A wearable hand frame needs a removable hinge pin at the wrist, 20 a year. Measured from the middle, it passes through two ears centred at 27.8 mm each way, with outer faces at 30.8 mm, and through a barrel 39 mm long that can slide between them; the round bores are 6.4 mm, and the thumb-side ear's hole is narrowed to 5.4 mm across so that it can stop the pin turning. One end keeps a 3.5 x 12 mm tapping screw on a 0.8 mm washer for good, while the other takes an M3 x 8 thumb screw that the wearer undoes daily with one hand; both must seat without clamping the ears, each of which pulls with 15 N.

The daily screw needs a machine thread, and the permanent one cuts its own, so the material must take both without splitting. Acetal rod of 6 mm has no layers, slides dry on plastic and only has to be sawn, drilled, tapped and milled.

The length is 62.1 mm, 0.5 mm more than the ears' outer faces, so tight screws leave the hinge free. Two flats, 5 mm apart and 6.5 mm long, key the tip in its ear, and the thumb screw can be tightened without holding the head.

The tip is drilled 2.5 mm and threaded 9 mm deep for the 8 mm screw. The head's pilot is 3 mm, countersunk so that the screw starts straight; the wall beside its thread is 1.25 mm and should be tried on a sample. With the barrel against one ear, the other pulls at 13.6 mm: 15 × 13.6 = 204 N mm, or about 10 MPa in the rod.

The part in OpenSCAD (millimetres):

```openscad
// Wrist pin. Along z, with its head's pilot at the top, and its flats and the lock screw's thread at the bottom.

$fn = 96;
eps = 0.01;

PILOT_D = 3;  // the head's pilot takes an ST3.5, at 0.85 d against splitting
PILOT_DEPTH = 12.3;
DRILL_POINT = 118;
LOCK_D = 3;  // M3
LOCK_PITCH = 0.5;
LOCK_LENGTH = 8;
END_FLOAT = 0.5;  // along each pivot, with its screws tight
LEAD_IN = 0.3;
PIN_D = 6;
PILOT_MOUTH = 3.6;  // countersunk past the thread, so that the screw starts straight and leaves the end whole
BAND_T = 6;
EAR_SPACING = 55.6;
WRIST_END = (EAR_SPACING + BAND_T + END_FLOAT) / 2;  // both ends, from the middle of the band; tight screws leave the ears free
KEY_WIDTH = 5;
KEY_LENGTH = BAND_T + END_FLOAT;
TAP_DRILL = LOCK_D - LOCK_PITCH;
TAP_MOUTH = 3.2;
TAP_DEPTH = LOCK_LENGTH + 2 * LOCK_PITCH;
TAP_DRILL_DEPTH = LOCK_LENGTH + 5 * LOCK_PITCH;

// A drilled pilot for a screw, down from z = 0.
module pilot(diameter = PILOT_D, depth = PILOT_DEPTH) {
    point = diameter / 2 / tan(DRILL_POINT / 2);
    rotate_extrude()
        polygon([
            [0, -depth - point],
            [diameter / 2, -depth],
            [diameter / 2, eps],
            [0, eps]
        ]);
}

// The countersunk pilot in a pin's end.
module pin_pilot(diameter = PILOT_D, depth = PILOT_DEPTH, mouth = PILOT_MOUTH) {
    pilot(diameter, depth);
    translate([0, 0, -mouth / 2])
        cylinder(r1 = 0, r2 = mouth / 2 + eps, h = mouth / 2 + eps);
}

module head() {
    translate([0, 0, WRIST_END]) children();
}

module tip() {
    rotate([0, 180, 0]) translate([0, 0, WRIST_END]) children();
}

module rod() {
    hull() {
        cylinder(d = PIN_D, h = 2 * (WRIST_END - LEAD_IN), center = true);
        cylinder(d = PIN_D - 2 * LEAD_IN, h = 2 * WRIST_END, center = true);
    }
}

difference() {
    rod();
    head() pin_pilot();
    tip() {
        pin_pilot(TAP_DRILL, TAP_DRILL_DEPTH, TAP_MOUTH);
        translate([0, 0, -TAP_DEPTH])
            cylinder(d = LOCK_D, h = TAP_DEPTH + eps);
        for (side = [-1, 1])
            translate([side * (KEY_WIDTH + PIN_D) / 2, 0, (eps - KEY_LENGTH) / 2])
                cube([PIN_D, PIN_D + 2 * eps, KEY_LENGTH + eps], center = true);
    }
}
```
